When a router loses power at full speed, its gantry runs into rubber buffers at the end of the bed. This part holds one buffer out from the flat outer wall of the bed's steel side beam, which is 200 mm high. The buffer has a base 40 mm across and an M8 stud 13 mm long, and its axis lies 65 mm from the wall, parallel to the beam. It passes on up to 10 kN along that axis. Four are used per machine, 800 a year, in a dusty workshop.

Ten kilonewtons at 65 mm from the wall make 650 N m at the root, and that settles the thickness. A plate 66 mm high and 20 mm thick has a section modulus of 66 × 20² / 6 = 4400 mm³, so the root sees 148 MPa. At 15 mm it would see 263 MPa, above the 235 MPa at which S235 yields.

The tab is laser-cut from S235 plate and welded to the beam along its 66 mm edge. It reaches 80 mm out, 15 mm past the buffer's axis, so the rim of the buffer's base overhangs by 5 mm.

The M8 thread goes right through the 20 mm and takes the whole stud. It is cut after welding, which keeps it clear of spatter and distortion. The two outer corners are rounded by 3 mm.

The part in CadQuery (millimetres):

```python
"""Stop tab. Stands out from the bed and carries a buffer for the gantry."""

import cadquery as cq

TAB_W = 80
TAB_H = 66
TAB_T = 20
TAB_HOLE = 65

tab = (
    cq.Workplane("XY")
    .box(TAB_W, TAB_H, TAB_T, centered=(False, True, False))
    .edges("|Z and >X")
    .fillet(3)
    .cut(cq.Workplane("XY").center(TAB_HOLE, 0).circle(8 / 2).extrude(TAB_T))
)

result = tab
```
